- First gear of a micro servo's train, fixed on the motor shaft.
- Heights run from the motor's front face, which has a nose 2.2 across and 0.1 high.
- Shaft: 0.8 diameter, 2.0 long. A straight knurl, 0.76 at the roots and 0.86 at the tips, runs from 0.20 to 0.75.
- Driven wheel: 33 teeth, module 0.15, 25° pressure angle, profile shift −0.1, thinned by 0.035 for backlash. Its axis is 3.3 away, its face spans 1.05 to 1.65 and its tip radius is 2.62.
- The motor goes in from below with this gear fitted, through a 3.4 mm hole.
- 30,000 rpm; up to 0.44 mN m at stall. Greased.
- 200,000 a year.

Centres of 3.3 mm at module 0.15 make 44 teeth in all, so this gear has 11. A profile shift of +0.1 matches the wheel's.

The difficulty is grip. Only 0.23 mm of plastic lies between bore and tooth root, too little to stretch over a knurl. So the bore has the shaft's plain 0.8 mm, and a hub 2.5 mm across and 0.65 mm high surrounds the knurl, with 0.85 mm of wall to take the stretch. The hub passes the 3.4 mm hole and ends 0.25 mm below the wheel, which overhangs it.

Teeth stand 1.1 mm above the hub and overlap the wheel's face at both ends, so a small error in pressing height leaves the full face in mesh. Tooth force is only 0.44/0.825 = 0.53 N.

Acetal, injection moulded: greased, it runs well against plastic teeth, and hub and teeth come out of one mould half. A countersink leads the shaft in.

The part in CadQuery (millimetres):

```python
"""Motor pinion. Origin: the middle of its underside, which stands 0.15 above the motor's front face, clear of the nose."""

import cadquery as cq
from math import acos, cos, degrees, pi, radians, sin, tan

MESHES = [(0.15, 11, 33, 0.1, 1.05, 0.035), (0.15, 11, 41, 0.1, 1.05, 0.035), (0.25, 9, 27, 0.25, 0.95, 0.035), (0.25, 11, 25, 0.25, 1.0, 0.035), (0.3, 8, 22, 0.15, 0.95, 0.025)]
PRESSURE_ANGLE, ROOT_ROOM = 25, 0.05
LEAD_IN = 0.15
MOTOR_SHAFT_D = 0.8
PINION_L = 1.75
PINION_HUB_D = 2.5
PINION_HUB_H = 0.65


def polar(radius, angle):
    return radius * cos(radians(angle)), radius * sin(radians(angle))


def tip_radius(module, teeth, shift, addendum):
    return module * (teeth / 2 + addendum + shift)


def involute_gear(module, teeth, shift, addendum, backlash=0.0):
    """A spur gear's section with rounded roots, and a tooth on +x."""
    alpha = radians(PRESSURE_ANGLE)
    base = module * teeth / 2 * cos(alpha)
    tip, root = tip_radius(module, teeth, shift, addendum), module * (teeth / 2 - addendum + shift) - ROOT_ROOM
    foot = max(base, root + 0.22 * module)

    def half_angle(radius):
        roll = acos(min(base / radius, 1))
        return degrees((pi / 2 + 2 * shift * tan(alpha) - backlash / module) / teeth + tan(alpha) - alpha - tan(roll) + roll)

    flank = [(radius, half_angle(radius)) for radius in (foot, 0.6 * foot + 0.4 * tip, tip)]
    pitch = 360 / teeth
    section = cq.Workplane("XY").moveTo(*polar(foot, -flank[0][1]))
    for at in (k * pitch for k in range(teeth)):
        rising = [polar(radius, at - half) for radius, half in flank]
        falling = [polar(radius, at + half) for radius, half in reversed(flank)]
        section = (
            section
            .threePointArc(rising[1], rising[2])
            .threePointArc(polar(tip, at), falling[0])
            .threePointArc(falling[1], falling[2])
            .threePointArc(polar(root, at + pitch / 2), polar(foot, at + pitch - flank[0][1]))
        )
    return section.close()


def pinion_section(mesh):
    module, teeth, _, shift, addendum, _ = MESHES[mesh]
    return involute_gear(module, teeth, shift, addendum)


# Teeth on a hub that grips the shaft's knurl; the bore has the plain shaft's size, so the thin wall under the teeth isn't stretched
pinion = (
    pinion_section(0).extrude(PINION_L)
    .union(cq.Workplane("XY").circle(PINION_HUB_D / 2).extrude(PINION_HUB_H))
    .faces("<Z").workplane(origin=(0, 0, 0))
    .cskHole(MOTOR_SHAFT_D, MOTOR_SHAFT_D + LEAD_IN, 60)
)

result = pinion
```
